The deck is the equipment floor of a quadcopter, above its frame. One is made a year. Datum: craft centre, x forward. All fixings are M3.

- Frame spacers below: x = -133, -47, 39, 135; y = ±18.
- Posts to a top plate: x = -186, -9, 39, 153; y = ±30.
- Computer board, on spacers: x = -141 and -63, y = ±19.
- Autopilot tray: (105.5, 8.5) and (66.5, -8.5). Its floor has an air opening 26 x 36 mm centred at x = 86, to be kept clear.
- A power board, 56 mm square, lies below at x = -14; its leads come up through the deck.
- The camera bracket is bolted at the x = 135 and 153 positions. Its wall drops past the deck at x = 160.3. In a hard landing it brings 26 N down at x = 190.5.
- Propeller tips sweep to y = ±50.5.
- Bare circuit boards stand close above; the deck must not short them.

Circuit boards close above call for an insulator, and a hard landing for some strength. Phenolic laminate gives both, and a single flat piece is routed from sheet without tooling.

It is 352 x 72 x 2 mm. The width leaves 6 mm from the posts' axes to the edge and 14.5 mm to the propellers.

The camera decides the thickness. Its 26 N acts 55.5 mm ahead of the front spacers: 1,440 N mm there, falling to nothing at the next pair. The worst place is the window under the tray, where 28 mm of width is left: 830 N mm / 18.7 mm³ = 44 MPa, of about 100.

Six windows save mass, all with 6 mm corners that suit the cutter and spare the laminate a sharp notch. The one at x = -5, 70 x 48 mm, passes the power board's leads. The one at x = 86, 28 x 44 mm, keeps the tray's air opening free.

The part in build123d (millimetres):

```python
"""Deck."""

from build123d import *

M3_CLEAR = 3.2
SPACER_XS, SPACER_Y = (-133, -47, 39, 135), 18
DECK_REAR, DECK_FRONT, DECK_W, DECK_T = -192, 160, 72, 2
POST_XS, POST_Y = (-186, -9, 39, 153), 30
DECK_WINDOWS = [(-166, 0, 34, 50), (-99, 0, 56, 52), (-5, 0, 70, 48), (52, 0, 16, 30), (86, 0, 28, 44), (118, 0, 14, 30)]  # x, y, length, width
REGULATOR_HOLE = (19.5, 8.5)
COMPUTER_X = -102
MODULE_HOLES = (78, 38)
TRAY_X = 86
SIDES = (-1, 1)
CORNERS = [(1, -1), (-1, -1), (-1, 1), (1, 1)]


def grid(length, width, x=0):
    """The four corners of a hole pattern."""
    return [(x + sx * length / 2, sy * width / 2) for sx, sy in CORNERS]


SPACERS = [(x, side * SPACER_Y) for x in SPACER_XS for side in SIDES]
POSTS = [(x, side * POST_Y) for x in POST_XS for side in SIDES]
STACK = grid(*MODULE_HOLES, COMPUTER_X)
REGULATOR_HOLES = [(side * REGULATOR_HOLE[0], side * REGULATOR_HOLE[1]) for side in SIDES]
TRAY_BOLTS = [(TRAY_X + x, y) for x, y in REGULATOR_HOLES]


def deck_outline(front, front_radius):
    with BuildSketch() as outline:
        with Locations(((DECK_REAR + front) / 2, 0)):
            Rectangle(front - DECK_REAR, DECK_W)
        fillet(outline.vertices().group_by(Axis.X)[0], 6)
        fillet(outline.vertices().group_by(Axis.X)[-1], front_radius)
        with Locations(*POSTS):
            Circle(M3_CLEAR / 2, mode=Mode.SUBTRACT)
    return outline.sketch


outline = deck_outline(DECK_FRONT, 3)
with BuildPart() as deck:
    with BuildSketch():
        add(outline)
        with Locations(*SPACERS, *STACK, *TRAY_BOLTS):
            Circle(M3_CLEAR / 2, mode=Mode.SUBTRACT)
        for x, y, length, width in DECK_WINDOWS:
            with Locations((x, y)):
                RectangleRounded(length, width, 6, mode=Mode.SUBTRACT)
    extrude(amount=DECK_T)

result = deck.part
```
